On a mowing robot, a side mower swings on an upright post that stands on a deck of 3 mm sheet. The sheet needs a part that spreads the loads.

Positions in mm from the post's axis (x outward, y rearward), right side; the left is its mirror image:
- Post: spigot of 30 diameter, 5 long, under a 44 diameter base.
- Two stops with feet of 44 x 12: one centred at (129, -33), its long side 20 degrees from x; one at (-58, 107), at 80 degrees.
- Spring anchor, 20 diameter, at (93, -252).
- A deck stiffener's face, along y, at x = -251.
- Keep clear of a motor housing of 104 diameter at (-34, -107).
- The deck's edge is bent down into a skirt, with an outside radius of 6. The skirt's outer face stands 98.6 from the post's axis toward 65.5 degrees from x, 124.4 toward 32 degrees and 261.4 toward -45 degrees.

Loads:
- The mower's weight tilts the post with 47 N m.
- The spring pulls the anchor with up to 270 N, 90 above the deck, roughly toward the first stop.

40 a year.

Post, stops and spring anchor pull against one another, so I tie them together with one plate and let the deck carry only what is left. It is 6 mm S235, laser-cut and welded down round its edge. At both stops and at the tongue's end that edge lies over the deck's bend, and behind the second stop it stands 4.4 mm out past the skirt; there the weld must fill the groove between plate and bend, no further out than the skirt's face. Turned over, the same cut serves the other side.

The plate runs in to the stiffener and meets it with a straight edge of 137 mm. If that edge took the post's 47 N m alone, the stress would be 47,000 / (137 x 6² / 6) = 57 MPa.

Round each stop's foot the outline has a radius of 30 mm, which leaves room for the weld.

The anchor stands far forward, so a tongue 34 mm wide at its end reaches out to it and passes the motor housing on the outside. The spring pulls 84 mm above the plate: 22.7 N m on 204 mm³, or 111 MPa, before the weld to the deck helps.

A 30.3 mm hole centres the post's spigot.

CAD program (FreeCAD, mm):

```python
"""Pivot pad."""

import math
import FreeCAD as App
import Part
from FreeCAD import Vector

BUFFER_H = 30
WING_X, WING_Y = 745, 630
WING_ARM = 360
WING_ANGLE = 20
WING_SWING = 60
PAD_T = 6
POST_SPIGOT = (30, 5)
ARM_T = 4
ARM_INSIDE = 71
ARM_STOP_U = (110, 95)
STOP_BLOCK = (44, 42, 12)
SPRING_POST_AT = (500, 255)
PAD_TONGUE_R = 17
SPINE_X = 150
SPINE_T = 6


def sin(degrees):
    return math.sin(math.radians(degrees))


def cos(degrees):
    return math.cos(math.radians(degrees))


def polar(radius, degrees):
    return Vector(radius * cos(degrees), radius * sin(degrees), 0)


def tangent_normal(circle, following):
    """The outward normal of the line that touches two circles (x, y, radius) on the right."""
    (x0, y0, r0), (x1, y1, r1) = circle, following
    way = Vector(x1 - x0, y1 - y0, 0)
    heading = math.degrees(math.atan2(way.y, way.x))
    return polar(1, heading - math.degrees(math.acos((r0 - r1) / way.Length)))


def corner_round(line, other, radius):
    """The circle that rounds the inside corner of two tangent lines, each given by its two circles."""
    n0, n1 = tangent_normal(*line), tangent_normal(*other)
    d0 = n0.x * line[0][0] + n0.y * line[0][1] + line[0][2] + radius
    d1 = n1.x * other[0][0] + n1.y * other[0][1] + other[0][2] + radius
    det = n0.x * n1.y - n0.y * n1.x
    return ((d0 * n1.y - d1 * n0.y) / det, (n0.x * d1 - n1.x * d0) / det, -radius)


def rounded_outline(*circles):
    """The outline stretched round circles (x, y, radius), which are given anticlockwise.

    A negative radius makes a hollow round, with the circle outside the outline."""
    normals = [tangent_normal(a, b) for a, b in zip(circles, circles[1:] + circles[:1])]
    edges = []
    for i, (x, y, r) in enumerate(circles):
        before, after = normals[i - 1], normals[i]
        middle = before + after
        middle.normalize()
        centre = Vector(x, y, 0)
        start = centre + after * r
        edges.append(Part.Arc(centre + before * r, centre + middle * r, start).toShape())
        x1, y1, r1 = circles[(i + 1) % len(circles)]
        edges.append(Part.LineSegment(start, Vector(x1, y1, 0) + after * r1).toShape())
    return Part.Face(Part.Wire(edges))


WING_PIVOT = Vector(WING_X, WING_Y, 0) - polar(WING_ARM, WING_ANGLE)
STOP_V = ARM_INSIDE / 2 + ARM_T + BUFFER_H
# The middles of the stop blocks, seen from above
SWING_STOPS = [
    WING_PIVOT
    + polar(u, WING_ANGLE + swing)
    + polar(side * (STOP_V + STOP_BLOCK[2] / 2), WING_ANGLE + swing + 90)
    for u, swing, side in zip(ARM_STOP_U, (0, WING_SWING), (-1, 1))
]


def make_pivot_pad():
    """It carries the wing's post and stops, and on a tongue the post of its spring."""
    inner = SPINE_X + SPINE_T - WING_PIVOT.x
    first, second = (stop - WING_PIVOT for stop in SWING_STOPS)
    anchor = Vector(SPRING_POST_AT[0], SPRING_POST_AT[1], 0) - WING_PIVOT

    low = (inner + 10, -10, 10)
    tongue = (anchor.x, anchor.y, PAD_TONGUE_R)
    first_round = (first.x, first.y, 30)
    second_round = (second.x, second.y, 30)
    high = (inner + 10, second.y + 20, 10)
    root = corner_round((low, first_round), (first_round, tongue), 10)

    outline = rounded_outline(low, root, tongue, first_round, second_round, high)
    pad = outline.extrude(Vector(0, 0, PAD_T))
    hole = Part.makeCylinder((POST_SPIGOT[0] + 0.3) / 2, PAD_T + 2, Vector(0, 0, -1))
    return pad.cut(hole)


result = make_pivot_pad()
Part.show(result)
```
